A thin metal cover stands over the pump of a bottling machine. This part ties the foot of the cover's front or rear wall to the deck, and dams spilled liquid.

- Datum: deck top z = 0, inner face of the cover's wall y = 0, middle of the wall x = 0.
- M4 screws enter from outside at z = 9.5: at x = ±89 in the rear wall, and at only one of these places in the front wall. Nobody can reach inside once the cover is on.
- The dam must meet two side strips, 17 mm high, at x = ±135.
- The deck is 2 mm stainless sheet, free for 25 mm behind the wall.
- Wine, oil and wash water reach it.
- The same part serves front and rear: 600 a year.

A plain angle does both jobs: its upright is the dam and the screw flange, and its foot lies on the deck for welding. I cut it from 1.5 mm 304, which welds to the deck and stands the washing, and fold it once.

It is 270 mm long and 17 mm high, to meet the side strips. The foot is 15 mm wide, well inside the free 25.

Since no hand reaches the inside, the threads must be captive. Two 5.4 mm holes take M4 clinch nuts; at the front one hole stays empty and should be plugged. Such a nut has a 7.9 mm body, so at z = 9.5 its lower edge is 5.5 mm above the deck. The bend, with its 1.5 mm inside radius, ends at 3 mm, so the nut seats on flat sheet.

The model, in FreeCAD:

```python
"""Hood rail."""

import math

import FreeCAD as App
import Part
from FreeCAD import Vector

ANGLE_T, ANGLE_R = 1.5, 1.5  # sheet and inside radius
RAIL_L, RAIL_FOOT, RAIL_H, RAIL_SCREW_Z = 270, 15, 17, 9.5  # two angles and two strips make a closed kerb inside the hood
CLINCH = {4: (5.4, 7.9), 5: (6.4, 8.7)}  # clinch nuts by thread: shank, body
HOOD_SCREW_X = 89


def folded_section(x, foot, height, thickness, radius):
    """The section of bent sheet, from its outside sizes and its inside radius."""
    bend = radius + thickness  # outside radius, and the bend's centre from both outer faces

    def at(y, z):
        return Vector(x, y, z)

    def on_bend(r):
        return at(bend - r * math.cos(math.pi / 4), bend - r * math.sin(math.pi / 4))

    edges = [
        Part.LineSegment(at(bend, 0), at(foot, 0)),
        Part.LineSegment(at(foot, 0), at(foot, thickness)),
        Part.LineSegment(at(foot, thickness), at(bend, thickness)),
        Part.Arc(at(bend, thickness), on_bend(radius), at(thickness, bend)),
        Part.LineSegment(at(thickness, bend), at(thickness, height)),
        Part.LineSegment(at(thickness, height), at(0, height)),
        Part.LineSegment(at(0, height), at(0, bend)),
        Part.Arc(at(0, bend), on_bend(bend), at(bend, 0)),
    ]
    return Part.Face(Part.Wire([edge.toShape() for edge in edges]))


rail = folded_section(-RAIL_L / 2, RAIL_FOOT, RAIL_H, ANGLE_T, ANGLE_R).extrude(Vector(RAIL_L, 0, 0))
for side in (-1, 1):
    rail = rail.cut(
        Part.makeCylinder(
            CLINCH[4][0] / 2,
            ANGLE_T + 2,
            Vector(side * HOOD_SCREW_X, -1, RAIL_SCREW_Z),
            Vector(0, 1, 0),
        )
    )

result = rail
Part.show(result)
```
